- Moving top plate of a hexapod positioner. It joins six legs to the user's load.
- Datum: centre of the underside, z up.
- Six joint discs, 30 mm, seat from below at z 9.7. They lie 91 mm out along 30°, 150° and 270°, 23 mm either side. Their pins run 25° off that line, each pair converging outward.
- For each disc, x points square to its pin and away from its partner; seen from below, y is to the left of x. M4 threads at x −10.5 and 3.5; 3 mm dowel at (−9.5, 6.5). The disc is cut off at x 7.5.
- The swinging joint needs a space 46 mm round and 6.5 mm deep about x 3.5, and one 20 mm round and 9.5 mm deep about x 8.5.
- Load: 300 N on M6 screws, up to 118 mm off centre; 500 N peak at a joint.
- Opening: at least 50 mm.
- Indoor use; 120 a year.

The joints must sink into the plate, yet the load needs a flat top. A 16 mm plate of 6061-T6 does both: 6.3 mm of metal stays above each disc. It is milled from both sides and nickel plated.

From below, each joint gets a 48 mm cup, 7 mm deep, shifted 3.5 mm towards the side to which its leg leans. A 22 mm scoop overlaps the disc's seat and goes down to the same depth, for the ear that swings highest. The 30 mm pilot lies in the cup's floor and centres the disc before its dowel enters.

The M4 screws go in from above, their heads sunk 4.2 mm, so nothing stands proud under the load. That leaves 2.1 mm under each head.

The plate is 260 mm across with a 60 mm opening. Fifteen M6 holes lie on radii of 45, 75 and 118 mm, clear of the cups. Three scallops between the lobes save about 0.3 kg.

CAD program (build123d, mm):

```python
"""Platform."""

import math
from types import SimpleNamespace
from build123d import *

LOBES = (90, 210, 330)  # of the base; the platform's lobes lie over the scallops between them
PAIR = 46  # between the two joints of a lobe
BASE_PIN_R, BASE_PIN_Z = 151.8, 32
TOP_PIN_R, TOP_PIN_Z, TOP_PIN_SKEW = 91, 303.5, 25
OFFSET = 9  # between the two pins of a cardan
EDGE = 0.3  # broken edges
LEAD_IN = 0.5
CLEAR = {1.6: 1.8, 2: 2.2, 2.5: 2.9, 3: 3.4, 4: 4.5, 6: 6.6}  # ISO 273
DSUB_R = 68
DSUB_PAIR = 20
PLATFORM_D, PLATFORM_T, PLATFORM_SCALLOP = 260, 16, 112
PLATFORM_BORE, PLATFORM_SCALLOP_R = 60, 100
CUP_D, CUP_DEPTH, CUP_AT = 48, 7, (3.5, 0)  # the cup in which an upper joint is sunk, set off toward its strut's lean
SCOOP_D, SCOOP_AT = 22, (8.5, 0)  # as deep as the fork's seat: room for the yoke's ear
LOAD_RINGS = ((45, 6, 30), (75, 6, 30), (118, 3, 30))  # M6 threads for the load
FORK_D = 30
FORK_FLOOR = 6.3
TOP_FORK_SCREWS = [(-10.5, 0), (3.5, 0)]
FORK_DOWEL = (-9.5, 6.5)
FORK_BORE, FORK_SINK = 8, 4.2  # for ISO 4762 M4
DOWEL_IN = 4
DOWEL_SEAT = 2.97
UP = (Align.CENTER, Align.CENTER, Align.MIN)
CUT = Mode.SUBTRACT
FLIP = Rot(180, 0, 0)


def polar(radius, angle, across=0):
    """The point at that radius along the angle, and so far to its left."""
    c, s = math.cos(math.radians(angle)), math.sin(math.radians(angle))
    return (radius * c - across * s, radius * s + across * c)


def on_rings(rings):
    return [polar(r, first + 360 * k / count) for r, count, first in rings for k in range(count)]


def outline(corners):
    """A face through corners (x, y) or (x, y, size): a positive size chamfers the corner, a negative one rounds it."""
    points, cuts = [Vector(*c[:2]) for c in corners], []
    for k, (p, corner) in enumerate(zip(points, corners)):
        back, ahead = ((points[j % len(points)] - p).normalized() for j in (k - 1, k + 1))
        size, half = corner[2] if len(corner) > 2 else 0, math.radians(back.get_angle(ahead)) / 2
        leg = size if size >= 0 else -size / math.tan(half)
        crest = p + (back + ahead).normalized() * (size - size / math.sin(half)) if size < 0 else None
        cuts.append((p + back * leg, crest, p + ahead * leg))
    edges = []
    for (start, crest, end), following in zip(cuts, cuts[1:] + cuts[:1]):
        if crest is not None:
            edges.append(Edge.make_three_point_arc(start, crest, end))
        elif start != end:
            edges.append(Edge.make_line(start, end))
        if end != following[0]:
            edges.append(Edge.make_line(end, following[0]))
    face = Face(Wire(edges))
    return face if face.normal_at().Z > 0 else -face


def half_section(profile):
    """What is revolved about Z; the profile's corners are (diameter, z) or (diameter, z, size)."""
    return Plane.XZ * outline([(d / 2, *rest) for d, *rest in profile])


def led_in(d, depth, lead):
    """The room of a blind bore below z = 0, with its lead-in."""
    with BuildPart() as bore:
        revolve(half_section([(0, 0), (d + 2 * lead, 0), (d, -lead), (d, -depth), (0, -depth)]), Axis.Z)
    return bore.part


def frame(origin, y, z):
    return Plane(origin, x_dir=y.cross(z), z_dir=z).location


def leg(lobe, side, pose=Location()):
    """The frames of one leg's links for a pose of the platform. Offset cardans take a few rounds to solve."""
    up, top_lobe = Vector(0, 0, 1), lobe + 60 * side
    base_pin, base_way = Vector(*polar(BASE_PIN_R, lobe, side * PAIR / 2), BASE_PIN_Z), Vector(*polar(1, lobe))
    top_fork = pose * frame((*polar(TOP_PIN_R, top_lobe, -side * PAIR / 2), TOP_PIN_Z), Vector(*polar(-side, top_lobe + side * TOP_PIN_SKEW)), -up)  # x toward the lean
    top_pin, top_way = top_fork.position, Plane(top_fork).y_dir
    foot_pin, yoke_pin = base_pin, top_pin
    for _ in range(8):
        along = (yoke_pin - foot_pin).normalized()
        foot_way, yoke_way = along.cross(base_way).normalized(), along.cross(top_way).normalized()
        foot_pin, yoke_pin = base_pin - base_way.cross(foot_way) * OFFSET, top_pin - top_way.cross(yoke_way) * OFFSET
    return SimpleNamespace(
        lobe=lobe, side=side, length=(yoke_pin - foot_pin).length,
        base_fork=frame(base_pin, base_way, up), lower=frame(foot_pin, foot_way, base_way.cross(foot_way)),
        strut=frame(foot_pin, foot_way, along), rod=frame(yoke_pin, yoke_way, along),
        upper=frame(yoke_pin, yoke_way, top_way.cross(yoke_way)), top_fork=top_fork,
        socket=Pos(*polar(DSUB_R, lobe, side * DSUB_PAIR / 2)) * Rot(0, 0, lobe))


LEGS = [leg(lobe, side) for lobe in LOBES for side in (-1, 1)]


def plan_points(forks, points):
    """Where points of the forks' discs lie on their plate."""
    return [tuple((fork * Pos(*p)).position)[:2] for fork in forks for p in points]


def at_height(points, z):
    return [Pos(x, y, z) for x, y in points]


def lobed(diameter, width, radius, first):
    """A disc with three scallops of that width and radius."""
    centre = sum(math.sqrt(r ** 2 - width ** 2 / 4) for r in (diameter / 2, radius))
    with BuildSketch() as plan:
        Circle(diameter / 2)
        with PolarLocations(centre, 3, first):
            Circle(radius, mode=CUT)
    return plan.sketch


def platform_plan():
    return lobed(PLATFORM_D, PLATFORM_SCALLOP, PLATFORM_SCALLOP_R, LOBES[0])


forks, seat = [g.top_fork for g in LEGS], PLATFORM_T - FORK_FLOOR
pilot, dowel = led_in(FORK_D, seat - CUP_DEPTH, LEAD_IN), led_in(DOWEL_SEAT, DOWEL_IN, EDGE)
with BuildPart() as platform:
    extrude(platform_plan(), PLATFORM_T)
    Hole(PLATFORM_BORE / 2)
    chamfer(platform.edges().filter_by(GeomType.CIRCLE), EDGE)
    for at, d, depth in ((CUP_AT, CUP_D, CUP_DEPTH), (SCOOP_AT, SCOOP_D, seat)):
        with Locations(plan_points(forks, [at])):
            Cylinder(d / 2, depth, align=UP, mode=CUT)
    for at, z, bore in (((0, 0), CUP_DEPTH, pilot), (FORK_DOWEL, seat, dowel)):
        with Locations([p * FLIP for p in at_height(plan_points(forks, [at]), z)]):
            add(bore, mode=CUT)
    with Locations(at_height(plan_points(forks, TOP_FORK_SCREWS), PLATFORM_T)):
        CounterBoreHole(CLEAR[4] / 2, FORK_BORE / 2, FORK_SINK)
    with Locations(on_rings(LOAD_RINGS)):
        Hole(6 / 2)

result = platform.part
```
